This is the lower shell of a wheelchair's joystick pod, at the front of the right armrest, out in the rain. Datum: the pod's rear face, its centre plane and the top of its lid.

- Rear: a flat bracket 49 mm wide that reaches 49 down, with two M4 threads 6.5 mm to each side and 21 down. A 4.5 mm cable enters 8.5 mm toward the rider, 10.5 down.
- Lid: 2.5 mm thick, on a foam gasket. Its screw bosses end 10 mm down, at 7 and 80 mm forward, 18 to each side, and at 145 in the middle.
- Joystick: 30 mm body, 31 forward, reaching 28 down.
- Circuit board: 46 × 38 mm, centred 115 forward, underside 15.5 down, with screws 96 forward, 15 to each side.
- M12 charging socket: from below, 80 forward.
- Speed knob: right above that socket, its 17 mm body hangs from the lid and reaches 10.5 down.

The top must show no screws. 2500 a year.

I mould the shell in ASA, which stands sunlight, and part the mould at the rim, so the whole inside draws upward with 1° of draft.

It is 152 mm long and 50 wide. Only the rear needs depth, for the joystick and the bracket, so below the lid it is 46.5 mm deep there and 19.5 mm in front. A round well drops another 10 mm for the charging socket.

The floor is 2.5 mm thick and the sides 3 mm. The sides are thicker because the gasket lies on top of them, inside a 1 mm lip that stands 1.45 mm high and sets the squeeze.

Five towers take the lid's screws from below, so the top stays plain. They run into the walls, which stiffens them. Two posts carry the board's screws and a third supports its front.

The bracket's screws go in from inside. Their holes and the 7 mm cable hole cross the mould's draw, so a slide forms them in the rear wall.

The part in build123d (millimetres):

```python
"""Pod shell. x runs rearward, y away from the rider, z up; the brief's datum is at x = -324 (rear face), y = 0 (centre plane), z = 125 (top of the lid)."""

import math
from build123d import *

SIDES = (-1, 1)  # left, right
CUT, KEEP = Mode.SUBTRACT, Mode.INTERSECT
DRAFT = 1


def heading(a, b):
    return math.degrees(math.atan2(b[1] - a[1], b[0] - a[0]))


SEAL_GAP = 1.45
POD_REAR, POD_TIP, POD_TOP, POD_UNDER, POD_DEEP, POD_W, POD_WALL = -324, -476, 125, 103, 76, 50, 2.5
STICK_X = -355
KNOB_X = -404
POD_EDGE, SOCKET_DROP = 6, 10
POD_LIP, POD_SIDE = 1, 3  # the lid's gasket lies on the side wall, inside its lip
POD_SCREWS = [*[(x, s * 18) for x in (POD_REAR - 7, KNOB_X) for s in SIDES], (POD_TIP + 7, 0)]
POD_BOARD_X = -439
POD_BOARD_Z = 109.5
POD_BOARD_SCREWS = [(19, 15), (19, -15)]


def rounded(*corners):
    """A face through corners (x, y) or (x, y, radius)."""
    with BuildSketch() as face:
        Polygon(*[c[:2] for c in corners], align=None)
        for corner in corners:
            if len(corner) > 2:
                fillet(face.vertices().sort_by_distance((*corner[:2], 0))[0], corner[2])
    return face.sketch


def panel(x0, x1, y0, y1, radius=0):
    return rounded(*[(*c, radius) if radius else c for c in ((x0, y0), (x1, y0), (x1, y1), (x0, y1))])


def discs(d, *centres):
    with BuildSketch() as face:
        with Locations(*(centres or [(0, 0)])):
            Circle(d / 2)
    return face.sketch


def strip(width, *points):
    """A round-ended strip through the points."""
    with BuildSketch() as face:
        for a, b in zip(points, points[1:]):
            with Locations(((a[0] + b[0]) / 2, (a[1] + b[1]) / 2)):
                SlotCenterToCenter(math.dist(a, b), width, rotation=heading(a, b))
    return face.sketch


def along_x(sketch, x0, x1, mode=Mode.ADD):
    """Extrudes a sketch drawn in (y, z)."""
    extrude(Plane.YZ.offset(x0) * sketch, amount=x1 - x0, dir=(1, 0, 0), mode=mode)


def along_y(sketch, y0, y1, mode=Mode.ADD):
    """Extrudes a sketch drawn in (x, z)."""
    extrude(Plane.XZ.offset(-y0) * sketch, amount=y1 - y0, dir=(0, 1, 0), mode=mode)


def along_z(sketch, z0, z1, mode=Mode.ADD):
    extrude(Plane.XY.offset(z0) * sketch, amount=z1 - z0, dir=(0, 0, 1), mode=mode)


def drafted(sketch, z0, z1, mode=Mode.ADD, angle=DRAFT):
    """Narrows from z0 toward z1."""
    extrude(Plane.XY.offset(z0) * sketch, amount=abs(z1 - z0), dir=(0, 0, math.copysign(1, z1 - z0)), taper=angle, mode=mode)


def turned(section, mode=Mode.ADD):
    revolve(Plane.XZ * rounded(*section), Axis.Z, mode=mode)


def mirrored(half):
    """The corners of a symmetrical outline, from those on one side of its centre line."""
    return [*half, *[(p[0], -p[1], *p[2:]) for p in reversed(half)]]


BRACKET_SCREWS, BRACKET_SEAT = [(s * 6.5, 104) for s in SIDES], POD_REAR - POD_SIDE - 0.4  # (y, z), and x under their heads
POD_LEAD = (-8.5, 114.5)  # (y, z)


def pod_plan(inset):
    half = POD_W / 2 - inset
    return rounded(*mirrored([(POD_REAR - inset, half, POD_EDGE + 1 - inset), (POD_TIP + inset, half, 22 - inset)]))


def pod_body(wall=0, side=0):
    deep, under, step = POD_DEEP + wall, POD_UNDER + wall, STICK_X - 25 + wall
    with BuildPart() as well:  # for the charging socket
        turned([(0, under - SOCKET_DROP), (12.3 - wall, under - SOCKET_DROP, 4 - wall), (12.6 - wall, under + 1), (0, under + 1)])
    with BuildPart() as body:
        drafted(pod_plan(side), POD_TOP - POD_WALL, deep)
        along_y(rounded((POD_REAR, deep), (step + 0.5, deep, 9 - wall), (step - 0.5, under, 11 + wall), (POD_TIP, under), (POD_TIP, POD_TOP), (POD_REAR, POD_TOP)), -POD_W, POD_W, KEEP)
        fillet([e for e in body.edges() if max(v.Z for v in e.vertices()) < under + 1 and (abs(e.center().Y) > 1 or not POD_TIP + 5 < e.center().X < POD_REAR - 5)], POD_EDGE - 1 - side)
        add(Pos(KNOB_X, 0) * well.part)
    return body.part


def pod_slide_pins():
    """What the mould's slide leaves open in the pod's rear wall."""
    with BuildPart() as pins:
        for d, places in ((4.5, BRACKET_SCREWS), (7, [POD_LEAD])):
            along_x(discs(d, *places), BRACKET_SEAT - 0.5, POD_REAR)
    return pins.part


def pod_seat():
    """The square face that lies on the bracket."""
    return panel(-16, 16, POD_DEEP + 6, POD_TOP - 5, 2)


def pod_tower(x, y, flare=0):
    if x > STICK_X:
        return panel(x - 6 - flare, x + 12, *sorted((y - math.copysign(5.1 + flare, y), 2 * y)), 4.5 + flare)
    return strip(10 + 2 * flare, (x, y), (x, 2 * y) if y else (x - 12, 0))


rim, tower = POD_TOP - POD_WALL, POD_TOP - 10
posts = [(POD_BOARD_X + x, y) for x, y in POD_BOARD_SCREWS]
with BuildPart() as room:
    add(pod_body(POD_WALL, POD_SIDE))
    for x, y in POD_SCREWS:  # towers that run into the walls
        floor = (POD_DEEP if x > STICK_X else POD_UNDER) + POD_WALL - 0.2
        drafted(pod_tower(x, y), floor, tower, CUT)
        drafted(pod_tower(x, y, 1.5), floor, floor + 2, CUT, 45)
    drafted(discs(5.5, *posts) + discs(3, (POD_BOARD_X - 17, 0)), POD_UNDER, POD_BOARD_Z, CUT)  # under the board
with BuildPart() as shell:
    add(pod_body())
    along_x(pod_seat(), POD_REAR - 2, POD_REAR)
    add([room.part, pod_slide_pins()], mode=CUT)
    along_z(pod_plan(POD_LIP), rim - SEAL_GAP, POD_TOP, CUT)
    for x, y in POD_SCREWS:
        drafted(discs(7.4 if x > STICK_X else 6.5, (x, y)), POD_DEEP if x > STICK_X else POD_UNDER, tower - POD_WALL, CUT)
    along_z(discs(3.3, *POD_SCREWS), POD_UNDER, POD_TOP, CUT)
    along_z(discs(1.7, *posts), POD_UNDER + 1.2, POD_BOARD_Z, CUT)
    along_z(discs(12.4, (KNOB_X, 0)), POD_UNDER - SOCKET_DROP, POD_UNDER, CUT)  # for an M12 panel socket

result = shell.part
```
